A toy broom needs its stick. At one end it sits in the head's socket, 32 mm deep: 12.0 mm across at the floor, widening by 0.6 degrees a side, then flaring over the last 1.2 mm to a 13.2 mm mouth. A hexagonal peg, 7.85 mm across flats and 12 mm long, stands on that floor. A square-backed catch begins 4.2 mm above the floor, is 2.3 mm long and stands in by 0.45 mm. At the other end sits a cap with the same taper and catch height, 10 mm deep, without a peg; its two catches stand in by 0.3 mm.

Head and cap add 96 mm to the stick, and the broom should be 370 to 470 mm long. Nothing may come off under a 90 N pull, and the head must not turn. The stick stands in wet places, its colour must not flake, and 100,000 are wanted each year.

One section from end to end suits extrusion, so the stick is a sawn length of rigid PVC tube, coloured throughout. It is 13 mm across and 321 mm long, which makes a broom of 417 mm. The bore is a hexagon, 8 mm across flats, along the whole length: the peg takes the twist, and the stick can go in at any of six angles.

Both ends are turned, so the fit doesn't depend on the tube's tolerance. The tip is 12.1 mm across and tapers like the socket, with 0.09 mm of interference, and has a lead-in.

A groove, 3 mm wide and 0.55 mm deep, runs all round, so the catches need no aiming. It starts 3.7 mm from the tip, and the catches drop in 0.5 mm before the stick reaches the floor. At the groove some 41 mm² of PVC remains, so 90 N gives 2.2 MPa. The tight tapers need a small press.

The model, in CadQuery:

```python
"""Broom stick. Along Z, from the hand's end to the end that sits in the head's socket."""

from math import cos, radians, tan
import cadquery as cq

WALL = 2
CORE_DRAFT = 0.6
FERRULE_L = 34
STICK_D, STICK_HEX = 13, 8  # extruded with a hexagonal bore
BROOM_STICK = 321
BROOM_DEPTH = FERRULE_L - WALL
PLUG_DEPTH = 10
TIP_D = 12.1
TIP_LEAD = 1.6
TIP_CHAMFER = 0.5
RUN_OUT = 1
CATCH_Z = 4.2
CATCH_PLAY = 0.5
GROOVE_Z, GROOVE_W, GROOVE_DEPTH = CATCH_Z - CATCH_PLAY, 3, 0.55  # the stick's groove for the catches in head and cap


def rise(length, angle):
    return length * tan(radians(angle))


def tip_r(z):
    """The radius of a stick's tapered end, so far from its tip."""
    return TIP_D / 2 + rise(z, CORE_DRAFT)


def stick_end(depth):
    """Radius and distance from the tip: lead-in, taper and run-out."""
    return [(tip_r(0) - TIP_CHAMFER, 0), (tip_r(TIP_LEAD), TIP_LEAD), (tip_r(depth - RUN_OUT), depth - RUN_OUT), (STICK_D / 2, depth)]


length = BROOM_STICK
depth = BROOM_DEPTH

stick = (
    cq.Workplane("XZ")
    .polyline([(0, 0), *stick_end(PLUG_DEPTH), *[(r, length - z) for r, z in reversed(stick_end(depth))], (0, length)])
    .close()
    .revolve(360, (0, 0, 0), (0, 1, 0))
)

for z in (GROOVE_Z, length - GROOVE_Z - GROOVE_W):
    groove = (
        cq.Workplane("XY", origin=(0, 0, z))
        .circle(STICK_D)
        .circle(tip_r(GROOVE_Z) - GROOVE_DEPTH)
        .extrude(GROOVE_W)
    )
    stick = stick.cut(groove)

bore = cq.Workplane("XY").polygon(6, STICK_HEX / cos(radians(30))).extrude(length)

result = stick.cut(bore)
```
